- A small camera looks out of a toy robot's face. This part closes the hole in front of it and lets the picture through.
- Datum: the seat inside the face wall, z pointing outward.
- Hole in the wall: 6.5 mm at the seat, widening slightly outward. The skin slopes: it is about 4.4 mm above the seat at the hole's middle, 3.2 mm at its lower edge and 5.2 mm at its upper edge. The hole's outer edge is rounded by 0.5 mm. The seat is the end of a round boss, 9.4 mm across.
- Camera nose: 3.8 mm diameter at its root, tip at z 1.85. The lens sees 60 degrees. Its shoulder is at z −2.05, and a foam ring 4.2 to 10.2 mm across, 1.05 mm thick when squeezed, presses from there.
- It must not come out toward the child, and should look dark from outside.
- Dry rooms, falls from 850 mm; 50,000 a year.

A camera needs a flat pane of even thickness, and a child must not be able to pull it out. I mould a hollow stud in lightly smoked polycarbonate between polished faces.

The stud is 6.3 mm across and 3.2 mm high, so its end sits about 1.2 mm below the skin at the middle. The face slopes, so the stud's lower edge is about level with the skin and can be scratched. The middle 3 mm, which the camera looks through, lies at least 0.7 mm below the skin. The pane is 1.0 mm thick. Its inner face is at z 2.2, which leaves 0.35 mm to the camera's nose. The bore of about 4.2 mm lets the nose reach that far, so the wall of the stud stays out of the picture.

A flange 9 mm across and 1 mm thick bears on the seat from inside. It is larger than the hole, so the window cannot leave outward, and the foam ring presses it home, so the seat needs no glue. The light smoke still passes most of the light; the black camera behind makes the window look dark.

The model, in OpenSCAD:

```openscad
// Face window. A hollow stud whose end is a flat pane of even thickness. Its thin pane passes four fifths of the light, and looks dark for the black lens behind it. Its flange bears on z = 0.

$fn = 96;

WINDOW_D = 6.3;
WINDOW_H = 3.2;
WINDOW_FLANGE = 9;
WINDOW_T = 1;
WINDOW_FILLET = 0.4;

r = WINDOW_D / 2;
pane = WINDOW_H - WINDOW_T;
draft = atan(0.05 / WINDOW_H);

// Centre of the fillet, which touches the drafted wall and the top
fillet_z = WINDOW_H - WINDOW_FILLET;
fillet_x = r - fillet_z * tan(draft) - WINDOW_FILLET / cos(draft);
steps = 24;

module window() {
    rotate_extrude()
        polygon(concat(
            [
                [0, WINDOW_H],
                [0, pane],
                [r - WINDOW_T - 0.05, pane],
                [r - WINDOW_T, -WINDOW_T],
                [WINDOW_FLANGE / 2, -WINDOW_T],
                [WINDOW_FLANGE / 2, 0],
                [r, 0]
            ],
            [
                for (i = [0 : steps])
                    let (a = draft + (90 - draft) * i / steps)
                    [fillet_x + WINDOW_FILLET * cos(a), fillet_z + WINDOW_FILLET * sin(a)]
            ]
        ));
}

window();
```
